In a small glue valve, air at 0.5 MPa drives this piece 2 mm down to open and back up to shut, many times a minute. Heights count from the floor of its 18 mm cylinder bore. The ceiling is at +8.5; a 13 mm pocket in the floor goes down to -8.5 and holds a spring 12.5 mm across that pushes the piece up with 45 to 59 N; a 7 mm guide bore runs from there to -21. Below is an open window for tools, with the next part at -34. The valve stem ends in an M3 male thread, its tip at -20.5 when shut; the fitter sets the lift by turning one on the other and locks it with a nut. The seals are O-rings of 1.5 mm cord, 15 and 4 mm inside. With the lift at 2 mm, the pull on the shut stem is 153 N; 200 a year.

Crown, shank and both seal grooves must run true to each other, so they are turned in one chucking, from 303 stainless. The crown is 17.9 mm in its 18 mm bore, and the shank 6.95 mm in its 7 mm guide.

The grooves are 2.65 mm smaller than their bores. That leaves 1.325 mm for a 1.5 mm cord, a 12% squeeze that slides easily when greased. The shank is thinnest in its groove, 4.35 mm, where 153 N gives only 10 MPa.

A pad 15 mm across and 0.5 mm high lands on the floor when the valve is open and ends the stroke. The shank reaches 4.5 mm into the window at its highest position. There it has two flats, 5.5 mm apart, to hold it while the stem turns in its M3 thread.

CAD program (CadQuery, mm):

```python
"""Valve piston, in its shut position; z = 0 is 10.5 mm below the floor of the cylinder bore, and z points up."""

from math import radians, tan
import cadquery as cq

FIT = 0.05  # play of a sliding or running fit, taken off the shaft
BREAK = 0.3  # lead-in on small pieces
POINT = tan(radians(20))  # height of a 140 degree drill point over its radius
RUN_OUT = 2  # pitches drilled beyond a blind thread
M3 = (3, 0.5, 2.5)  # d, pitch, core

VALVE_LIFT = 2
VALVE_BORE = 18
VALVE_SHANK = 7
SLIDING_GAP = 2.65
AIR_FLOOR = 10.5
CAP_CEILING = 19
PLUNGER_END, PLUNGER_PAD, PLUNGER_TOP, PLUNGER_THREAD, PAD_D = -15, AIR_FLOOR + VALVE_LIFT, CAP_CEILING - 0.5, 7, 15  # valve piston
PLUNGER_FLATS = 5.5
PLUNGER_FLATS_L = 4
PLUNGER_GROOVE, SHANK_GROOVE = (VALVE_BORE - SLIDING_GAP, 14.5, 16.5), (VALVE_SHANK - SLIDING_GAP, -2, 0)  # d, z0, z1


def cylinder(d, z0, z1):
    return cq.Workplane("XY", origin=(0, 0, z0)).circle(d / 2).extrude(z1 - z0)


def groove_ring(groove, to):
    d, z0, z1 = groove
    return cq.Workplane("XY", origin=(0, 0, z0)).circle(to / 2).circle(d / 2).extrude(z1 - z0)


def tapped(thread, depth):
    """A blind tapped hole going up from z = 0, with its drill point."""
    d, pitch, core = thread
    floor = depth + RUN_OUT * pitch
    return (
        cq.Workplane("XZ")
        .polyline([
            (0, 0),
            (d / 2, 0),
            (d / 2, depth),
            (core / 2, depth),
            (core / 2, floor),
            (0, floor + POINT * core / 2),
        ])
        .close()
        .revolve(360, (0, 0), (0, 1))
    )


shank = cylinder(VALVE_SHANK - FIT, PLUNGER_END, PLUNGER_PAD).faces("<Z").edges().chamfer(BREAK)
pad = cylinder(PAD_D, PLUNGER_PAD, PLUNGER_PAD + 0.5)
head = cylinder(VALVE_BORE - 2 * FIT, PLUNGER_PAD + 0.5, PLUNGER_TOP).edges("%CIRCLE").chamfer(BREAK)

flats = (
    cq.Workplane("XY", origin=(0, 0, PLUNGER_END))
    .pushPoints([(0, side * (PLUNGER_FLATS + VALVE_SHANK) / 2) for side in (-1, 1)])
    .rect(VALVE_SHANK, VALVE_SHANK)
    .extrude(PLUNGER_FLATS_L)
)

result = (
    shank.union(pad)
    .union(head)
    .cut(groove_ring(PLUNGER_GROOVE, VALVE_BORE))
    .cut(groove_ring(SHANK_GROOVE, VALVE_SHANK))
    .cut(tapped(M3, PLUNGER_THREAD).translate((0, 0, PLUNGER_END)))
    .cut(flats)
)
```
